To isolate a DN200 vacuum valve, a ring rises against the flat underside of its plate. Around the bore axis it slides on a fixed aluminium tube of 103 mm radius, sealed by an O-ring of 3.5 mm cord, and seals to the plate by another, 212 x 3.5 mm; it fills the 9.5 mm between the plate and the shoulders of six 9.6 mm pins, which stand at radius 122 mm, at 15° and every 60° on, with necks 5 mm thick and 4.7 mm long under heads 8 mm wide and 2 mm high, and it carries a flat handle with M4 threads at x -122, y ±13 mm. The pins push with 4.9 kN in all against 4.0 kN from 1.2 bar above; the ring must come off by a small turn, stay inside 138 mm radius and bear CF4 and SF6 at 120 °C; 400 a year.

Two seals have to share 9.5 mm of height. From below there are 1.2 mm of lip, the 4.1 mm groove for the sliding O-ring, 1.5 mm of metal and the 2.7 mm groove for the plate's O-ring.

The ring is turned from 6061-T6, like the tube it runs on, with 0.1 mm play. The upper groove lies at radius 107.75 mm, close to the tube. Pressure from below therefore takes only 0.12 × π × (107.75² − 103²) = 0.4 kN off the closing force. It is a dovetail with a 3.1 mm mouth, which keeps the 3.5 mm cord from being pulled out when the plate leaves.

A lip 4.5 mm thick reaches out to radius 129 mm and leaves the pins' necks 0.2 mm play. Its keyholes are 9 mm wide at the entry and 5.6 mm at the working end, 5° apart. The pin heads end 2.8 mm below the plate; handle screws are sunk underneath.

CAD program (CadQuery, mm):

```python
"""Sealing ring."""

from math import cos, radians, sin, tan
import cadquery as cq

CORD = 3.5
GROOVE_H = 2.7
SLIDING_W, SLIDING_H = 4.1, 3.05  # groove of the sliding O-ring, which is squeezed 13 %
PLAY = 0.1
GUIDE_R = 103
GATE_SEAL = 212
GATE_R, DOVETAIL_W, DOVETAIL_ANGLE, ENTRY_D = (GATE_SEAL + CORD) / 2, 6.2, 60, 6.5  # a dovetail keeps the plate's O-ring
DOVETAIL_MOUTH = DOVETAIL_W - 2 * GROOVE_H / tan(radians(DOVETAIL_ANGLE))
RING_H = 9.5
RING_R = 116
GUIDE_SEAL_Z = 3.25
LIP_R, LIP_H, TWIST, KEYHOLE_D, KEYWAY_W = 129, 4.5, 5, 9, 5.6
PIN_R = 122
HANDLE_HOLE = (122, 13)
PINS = [15 + 60 * i for i in range(6)]
HANDLE_SCREWS = [(-HANDLE_HOLE[0], side * HANDLE_HOLE[1]) for side in (-1, 1)]
CLEAR, SUNK = {3: 3.4, 4: 4.5, 5: 5.5, 6: 6.6, 8: 9}, {3: 6.8, 4: 9}


def groove(rim, root, middle, width):
    """The corners of a seal groove in a turned profile; a negative width runs downward."""
    return (rim, middle - width / 2), (root, middle - width / 2), (root, middle + width / 2), (rim, middle + width / 2)


def dovetail(middle, face):
    """The corners of a dovetail groove's section."""
    return [(middle + w / 2, face - h) for w, h in [(DOVETAIL_MOUTH, 0), (DOVETAIL_W, GROOVE_H), (-DOVETAIL_W, GROOVE_H), (-DOVETAIL_MOUTH, 0)]]


def polar(r, angle):
    """The point at a radius and an angle in degrees."""
    return r * cos(radians(angle)), r * sin(radians(angle))


def keyhole():
    """A pin's head passes the wide end; a small turn of the ring brings its neck to the narrow one."""
    inner, outer = PIN_R - KEYWAY_W / 2, PIN_R + KEYWAY_W / 2
    return (
        cq.Workplane("XY")
        .moveTo(inner, 0)
        .threePointArc((PIN_R, -KEYWAY_W / 2), (outer, 0))
        .threePointArc(polar(outer, TWIST / 2), polar(outer, TWIST))
        .lineTo(*polar(inner, TWIST))
        .threePointArc(polar(inner, TWIST / 2), (inner, 0))
        .close()
        .extrude(LIP_H)
        .moveTo(*polar(PIN_R, TWIST))
        .circle(KEYHOLE_D / 2)
        .extrude(LIP_H)
    )


bore = GUIDE_R + PLAY
ring = (
    cq.Workplane("XZ")
    .polyline([(bore, 0), (LIP_R, 0), (LIP_R, LIP_H), (RING_R, LIP_H), (RING_R, RING_H), *dovetail(GATE_R, RING_H), (bore, RING_H),
               *groove(bore, GUIDE_R + SLIDING_H, GUIDE_SEAL_Z, -SLIDING_W)])
    .close()
    .revolve(360, (0, 0, 0), (0, 1, 0))
)
ring = ring.cut(cq.Workplane("XY", origin=(GATE_R, 0, RING_H)).circle(ENTRY_D / 2).extrude(-GROOVE_H))
for angle in PINS:
    ring = ring.cut(keyhole().rotate((0, 0, 0), (0, 0, 1), angle))
ring = (
    ring.copyWorkplane(cq.Workplane("XY").workplane(invert=True))
    .pushPoints(HANDLE_SCREWS)
    .cskHole(CLEAR[4], SUNK[4], 90)
)

result = ring
```
